Upper deck of a drone's box frame, tying two arm roots together. Origin at the aircraft's centre, x right, y forward, mm. 60 a year, outdoors in spray.

- Arm blocks below: M4 at (±114.2, −167.8), (±127.3, −139.7), (±139.5, −179.6), (±152.6, −151.5). Their hinge pins, heads 11 across, at (±167, −158), drive out upwards.
- Side webs: M4 at x ±121.6, y −111.5, −78.5, −36, 36. Posts: M4 at (±50, −168).
- Battery well, 140.2 × 93.2, passes through at (0, −97); M3 at (±90, −60).
- Socket housing, 22 × 36, at (−85, −100); latch boss, 10, at (80, −90).
- Circuit board above: M3 at (±66, −30), (±66, 34); leads rise to it at (±14, −23).
- Grommets for 24 mm holes at (±102, 17), (±102, −13); for 8 mm at (±111, −106).
- Screwdriver access at (±107, −92), (±114, −92).
- Each arm pushes inwards with 1.2 kN.

Everything this plate does lies in one plane, so it is a flat 2 mm sheet, cut by laser. 6061-T6 is soft enough for clinch nuts and standoffs, which give the board and the battery well their M3 threads where no nut could be held. Their 4.2 mm seats are reamed after cutting.

The arms' push has to pass the battery opening. The strip behind it is about 45 mm wide, and the posts at ±50 hold it flat. Over that 100 mm it buckles at roughly π² × 69,000 × 30/100² = 2 kN, against 1.2 kN. Without the posts the free length would be 141 mm and the margin gone.

The rear ears cover the blocks but stop 8 mm short of the pins' axes, so a pin comes out with the plate in place. A 112 × 70 mm window under the board lets the battery leads up. Two 15 × 8 mm slots each reach a pair of hidden screws.

The model, in CadQuery:

```python
"""Top plate."""

import math
import cadquery as cq

MOTOR_X, MOTOR_Y = 600, 380
ARM_SWEEP, ARM_REACH = 25, 486  # from the hinge's butt face to the motor's axis
PLATE, BLOCK_H = 2, 46
MID_Z = 406  # middle of the middle plate, and axis of the boom
BOTTOM_Z = MID_Z - PLATE / 2 - (BLOCK_H + PLATE)  # underside
CLEAR = {3: 3.4, 4: 4.5, 5: 5.5, 6: 6.6}
CLINCH_HOLE = {3: 4.2, 4: 5.4}
BLOCK_BACK = -20
BLOCK_FRONT = 25
BLOCK_SCREWS = [(x, y) for x in (-44, -16) for y in (-13, 18)]
EAR_X = -8
SKID_X = 240
SKID_Z = 12
LEG_Y = 95
LEG_SPLAY = 21
LEG_RUN = (BOTTOM_Z - SKID_Z) / math.cos(math.radians(LEG_SPLAY))  # skid's axis to the bottom plate
LEG_TOP_X = SKID_X - LEG_RUN * math.sin(math.radians(LEG_SPLAY))
SOCKET_SCREW_X, SOCKET_SCREW_Y = 14, 16.5
WEB_X = LEG_TOP_X + SOCKET_SCREW_X
WEB_SCREWS = [-LEG_Y - SOCKET_SCREW_Y, -LEG_Y + SOCKET_SCREW_Y, -36, 36, LEG_Y - SOCKET_SCREW_Y, LEG_Y + SOCKET_SCREW_Y]
UPPER_POSTS = [(50, -168)]
BOARD_Y = 2
BOARD_SCREWS = [(66, 32), (66, -32)]
ARM_SOCKET = (67, 15)
RISER_X = 102
PLATE_HOLE_D = 24
STUB_HOLE = (111, -106)
BELLY_HOLE_D = 8
CLIP_FOOT_SCREWS = (107, 114)
ARM_CLIP_Y = (97, -92)
BATTERY_SIZE = (135, 88, 178)
BATTERY_Y = -97
WELL_GAP = 0.6
WELL_WALL = 2
WELL_SCREWS = [(90, -60)]
PLUG_AT = (-85, -100)
LATCH_AT = (80, -90)


def polar(radius, angle):
    return radius * math.cos(math.radians(angle)), radius * math.sin(math.radians(angle))


def both_sides(points):
    """Each point, and its twin left of the middle."""
    return [(side * p[0], *p[1:]) for p in points for side in (1, -1)]


def whole(half):
    """The closed outline of a right half."""
    return list(half) + [(-p[0], *p[1:]) for p in reversed(half) if p[0]]


def outline(points):
    """A sketch through corners (x, y, radius)."""
    corners = [(x, y) for x, y, _ in points]
    sketch = cq.Sketch().polygon(corners + corners[:1])
    for x, y, radius in points:
        sketch = sketch.reset().vertices(cq.selectors.NearestToPointSelector((x, y, 0))).fillet(radius)
    return sketch.reset()


def window(length, width, radius, points):
    """Cutters with rounded corners, centred on the points."""
    return cq.Workplane("XY").pushPoints(points).rect(length, width).extrude(PLATE).edges("|Z").fillet(radius)


def at_root(x, y, end):
    """A point of the right arm's frame in the body's plan; end is 1 in front and -1 at the rear."""
    along, across = cq.Vector(*polar(1, ARM_SWEEP)), cq.Vector(*polar(1, ARM_SWEEP - 90))
    point = cq.Vector(MOTOR_X, MOTOR_Y) + along * (x - ARM_REACH) + across * y
    return point.x, end * point.y


WELL_OUT = WELL_GAP + WELL_WALL
TOP_HOLES = both_sides([(RISER_X, BOARD_Y + end * ARM_SOCKET[1]) for end in (1, -1)])


def block_screws(end):
    return both_sides([at_root(x, y, end) for x, y in BLOCK_SCREWS])


def plate_ear(end):
    """Corners of the ear that covers a root block and leaves its pin free, from tail to nose."""
    return [(*at_root(EAR_X, y, end), 3) for y in (BLOCK_BACK, BLOCK_FRONT)][::-end]


def web_screws(places):
    return both_sides([(WEB_X, y) for y in places])


def board_screws():
    return [(x, BOARD_Y + y) for x, y in both_sides(BOARD_SCREWS)]


UPPER_WEB_SCREWS = WEB_SCREWS[:4]

edge = [(40, -192, 10), (*at_root(-44, BLOCK_BACK, -1), 6), *plate_ear(-1), (132, at_root(-42, BLOCK_FRONT, -1)[1], 3), (132, 58, 8)]
driver_slots = both_sides([(sum(CLIP_FOOT_SCREWS) / 2, ARM_CLIP_Y[1])])
well_margin = WELL_OUT + 0.5

plate = (
    cq.Workplane("XY")
    .placeSketch(outline(whole(edge)))
    .extrude(PLATE)
    .cut(window(BATTERY_SIZE[0] + 2 * well_margin, BATTERY_SIZE[1] + 2 * well_margin, 6 + well_margin, [(0, BATTERY_Y)]))
    .cut(window(112, 70, 10, [(0, BOARD_Y)]))
    .cut(window(30, 38, 3, [(PLUG_AT[0] + 3, PLUG_AT[1])]))
    .cut(window(15, 8, 3.5, driver_slots))
)

for diameter, points in (
    (CLEAR[4], block_screws(-1) + web_screws(UPPER_WEB_SCREWS) + both_sides(UPPER_POSTS)),
    (CLINCH_HOLE[3], both_sides(WELL_SCREWS) + board_screws()),
    (PLATE_HOLE_D, TOP_HOLES),
    (BELLY_HOLE_D, both_sides([STUB_HOLE])),
    (12, [LATCH_AT]),
):
    plate = plate.cut(cq.Workplane("XY").pushPoints(points).circle(diameter / 2).extrude(PLATE))

result = plate
```
